- A float arm swings in a hatch on a pool cleaner. This part stops it 20° from square to the hatch, and can be lifted out with wet fingers once its screw is out.
- Datum: the arm's pivot axis, 13.2 mm below the hatch's surface. The arm is 12 mm in diameter at the surface.
- It lies in a recess 19 mm wide, from 7 to 67.5 mm up the hatch from the pivot, with its floor 1.8 mm below the surface and 2 mm corner radii. The arm's round-ended opening, 12.4 mm wide, cuts through that floor up to 13.5 mm from the pivot.
- At 60 mm the hatch has a 12.2 mm through hole. A 3.5 × 13 screw (head 6.6 mm) passes it into a tongue 4.8 mm below the surface, with a pilot 11.8 mm deep.
- The screw must clamp the hatch, so this part may not touch the tongue.
- The arm can push on the stop with about 120 N.
- Pool water, sun; 50,000 needed yearly.

The stop's place follows from the arm. Leaning 20°, its side crosses the surface at 6 / cos 20° + 13.2 × tan 20° = 11.2 mm from the pivot. A round-ended notch, 12.6 mm wide, ends exactly there.

The rest is a moulded PP plate, 60.1 × 18.6 × 1.8 mm, with 0.2 mm of play all round in its recess. For the sun it needs a UV-stabilised grade. The arm's 120 N runs along the plate into the recess's end: 120 / (18.6 × 1.8) = 3.6 MPa.

At the screw a round boss goes down through the hatch. It carries the head in a pocket on a 1.8 mm floor and ends 0.2 mm above the tongue, so the screw's force goes through the plate into the hatch. Two tapered ridges, 16 mm long and 1.8 mm high, give wet fingers a hold. Their flanks lean only 5°, so a pinch lifts the plate if friction exceeds tan 5° = 0.09. Flanks that lean 30° would need tan 30° = 0.58, and wet fingers on smooth PP may give less.

The model, in FreeCAD:

```python
"""Restrictor. Lies in the hatch's recess, under its screw, and stops the arm.

X runs up the hatch and Z out of it. The arm's pivot is at x = -3, z = -13, and the hatch's surface at z = 0.2.
"""

import math
import FreeCAD as App
import Part
from FreeCAD import Vector

draft = 1.5
rebate_z = -1.6
cover_z = 0.2
cover_play = 0.2
tray_from, tray_to, tray_w, tray_t = 4, 64.5, 19, 1.8  # the restrictor's recess in the hatch
grips, grip_w, grip_h = (29, 40), 16, 1.8
screw_x = 57
screw_d = 3.5
screw_seat = -2.6
recess_d = 8.2
pivot_x = -3
pivot_z = -13
float_lift = 20  # degrees from square to the hatch, where the arm stops
arm_d = 12


def cos(a):
    return math.cos(math.radians(a))


def tan(a):
    return math.tan(math.radians(a))


def outline(corners, r, z):
    """Closed wire of arcs and lines. Corners are (x, y, start angle, end angle), counterclockwise."""
    arcs = [Part.makeCircle(r, Vector(x, y, z), Vector(0, 0, 1), a, b) for x, y, a, b in corners]
    edges = []
    for arc, following in zip(arcs, arcs[1:] + arcs[:1]):
        edges += [arc, Part.makeLine(arc.Vertexes[-1].Point, following.Vertexes[0].Point)]
    return Part.Wire(edges)


def tapered(corners, r, z, height, taper):
    """Solid that narrows upwards by the taper angle."""
    bottom = outline(corners, r, z)
    top = outline(corners, r - height * tan(taper), z + height)
    return Part.makeLoft([bottom, top], True, True)


stop = pivot_x + arm_d / 2 / cos(float_lift) + (cover_z - pivot_z) * tan(float_lift)

left, right, side = tray_from + 2, tray_to - 2, tray_w / 2 - 2
tray_corners = [
    (right, side, 0, 90),
    (left, side, 90, 180),
    (left, -side, 180, 270),
    (right, -side, 270, 360),
]
tray = tapered(tray_corners, 2 - cover_play, rebate_z, cover_z - rebate_z, draft)

# thumb grips
grip_y = grip_w / 2 - 2
thumb_grips = [
    tapered([(x, grip_y, 0, 180), (x, -grip_y, 180, 360)], 2, cover_z, grip_h, 5)  # steep flanks, for wet fingers
    for x in grips
]

boss_h = rebate_z - screw_seat + tray_t
boss = Part.makeCone(recess_d / 2 + tray_t - 0.2, recess_d / 2 + tray_t, boss_h,
                     Vector(screw_x, 0, rebate_z - boss_h))
restrictor = tray.multiFuse(thumb_grips + [boss]).removeSplitter()

recess = Part.makeCone(recess_d / 2 - 0.2, recess_d / 2, 5, Vector(screw_x, 0, screw_seat))
hole = Part.makeCylinder(screw_d / 2 + 0.2, 10, Vector(screw_x, 0, screw_seat - 5))
restrictor = restrictor.cut(recess).cut(hole)

# notch for the arm; its round end reaches past the tray's edge
notch_r = (arm_d + 0.6) / 2
notch = Part.makeCylinder(notch_r, cover_z - pivot_z + 1, Vector(stop - notch_r, 0, pivot_z))
restrictor = restrictor.cut(notch).removeSplitter()

result = restrictor
Part.show(result)
```
